A pilot's camera sits at the nose of a small drone, held from below the frame's top plate. Datum: frame centre, plate underside z = 0, nose toward -y, mm.

- M2 through-screws at (±5.5, -36.5) and (±7, -24), nuts below.
- A 3.5 diameter standoff hangs at (0, -23.5).
- Camera: 19 to 20 wide, 19 high, 10 deep behind one M2 screw in each side; tilts up 0 to 45° and stays put by friction.
- Propellers of 76 diameter turn about (±41, -41), blades from z = -15.4 down. Camera and holder keep 1 clear.
- A knock of 20 N downward may land on one side of the camera.
- Light; 300 a year.

The camera has to sit far enough forward that its rear edge swings past the blades. With the pivot at y = -69 and z = -1 that edge is 13.8 mm from the pivot, and at the worst tilt, near 27°, it passes about 1.6 mm from them.

Two cheeks, 3 mm thick, reach out to the pivot. They stand 19.5 mm apart, so each springs 0.25 mm to clamp a 19 or a 20 mm body. From the braces to the pivot they are 8 mm deep or more against the downward knock, whose lever from the front screws is 32.5 mm, and thin slightly toward the lower edge.

A 3.2 mm web joins the cheeks and takes the four screws. Two braces run from it to the cheeks, so a blow on one side is shared; small windows save mass. A slot 4.5 mm wide passes the standoff with 0.5 mm all round.

Printed flat in PA12, the layers run along the cheeks, the direction in which they bend.

The model, in OpenSCAD:

```openscad
// Camera cradle.

$fn = 96;
eps = 0.01;

M2_PRINT = 2.4;  // M2 clearance in a print
POST = 23.5;  // the front standoff from the frame's centre
CAMERA_GAP = 19.5;  // 19 to 20 mm micro FPV camera, M2 side screws; each cheek springs 0.25 either way
NOSE_SCREW = [5.5, -36.5];
EAR_SCREW = [7, -24];
MOUNT_SCREWS = [NOSE_SCREW, EAR_SCREW, [-EAR_SCREW.x, EAR_SCREW.y], [-NOSE_SCREW.x, NOSE_SCREW.y]];
CHEEK_T = 3;
CRADLE_T = 3.2;
CHEEK_TAPER = 0.8;
CHEEK_WAIST = -3.5;
CHEEK = [[-33, 0], [-54, 0, 20], [-71.5, 3.2, 1.5], [-74.3, -8, 2.5], [-44, -8, 6], [-33, -4.4]];
CAMERA_PIVOT = [-69, -1];  // a camera 10 deep behind its screws, tilted up to 45 degrees, clears the blades, whose top is at z = -15.4
BRACE = [[CAMERA_GAP / 2, -55.5], [CAMERA_GAP / 2, -51.2, 9], [2, -43, 2]];
BRACE_WINDOW = [[CAMERA_GAP / 2, -40.6], [7.2, -43.4], [CAMERA_GAP / 2, -46.2]];
CRADLE_EAR_R = 3.2;
CRADLE_POST_D = 4.5;

inner = CAMERA_GAP / 2;
middle = inner + CHEEK_T / 2;
outer = inner + CHEEK_T;
tail_y = EAR_SCREW.y + CRADLE_EAR_R;
toe_y = CHEEK[3].x;
toe_z = CHEEK[3].y;

function xy(c) = [c.x, c.y];
function unit(v) = v / norm(v);

// The arc of radius r that rounds corner b, between its neighbours a and c.
function corner_arc(a, b, c, r) =
    let (
        u = unit(a - b),
        v = unit(c - b),
        half = acos(u * v) / 2,
        centre = b + unit(u + v) * r / sin(half),
        start = b + u * r / tan(half) - centre,
        from = atan2(start.y, start.x),
        turn = sign(u.y * v.x - u.x * v.y) * (180 - 2 * half),
        steps = ceil($fn * abs(turn) / 360)
    )
    [for (i = [0:steps]) let (t = from + turn * i / steps) centre + r * [cos(t), sin(t)]];

// A polygon; a corner with a third number is rounded to that radius.
module rounded(corners) {
    n = len(corners);
    polygon([
        for (i = [0:n - 1])
            let (c = corners[i])
            each is_undef(c[2])
                ? [xy(c)]
                : corner_arc(xy(corners[(i + n - 1) % n]), xy(c), xy(corners[(i + 1) % n]), c[2])
    ]);
}

// The corners of a right half, and back along their mirror image.
function both_sides(half) = concat(
    half,
    [for (i = [len(half) - 1:-1:0]) [-half[i].x, half[i].y, half[i][2]]]
);

module cheek() {
    difference() {
        translate([inner, 0, 0])
            rotate([90, 0, 90])
                linear_extrude(CHEEK_T)
                    difference() {
                        rounded(CHEEK);
                        translate(CAMERA_PIVOT) circle(d = M2_PRINT);
                    }
        // the cheek thins toward its lower edge
        rotate([90, 0, 0])
            linear_extrude(-toe_y)
                polygon([
                    [outer, CHEEK_WAIST],
                    [outer - CHEEK_TAPER, toe_z - CHEEK_TAPER],
                    [outer + eps, toe_z - CHEEK_TAPER],
                    [outer + eps, CHEEK_WAIST]
                ]);
    }
}

// the web between the cheeks, with its two braces
module web() {
    translate([0, 0, -CRADLE_T])
        linear_extrude(CRADLE_T)
            difference() {
                rounded(both_sides(concat(
                    [
                        [inner, tail_y, CRADLE_EAR_R],
                        [inner, CHEEK[0].x],
                        [middle, CHEEK[0].x],
                        [middle, BRACE[0].y]
                    ],
                    BRACE
                )));
                for (side = [0, 1])
                    mirror([side, 0]) polygon(BRACE_WINDOW);
                // round the front standoff
                hull()
                    for (y = [-POST, 2 * tail_y + POST])
                        translate([0, y]) circle(d = CRADLE_POST_D);
                for (p = MOUNT_SCREWS)
                    translate(p) circle(d = M2_PRINT);
            }
}

union() {
    for (side = [0, 1])
        mirror([side, 0, 0]) cheek();
    web();
}
```
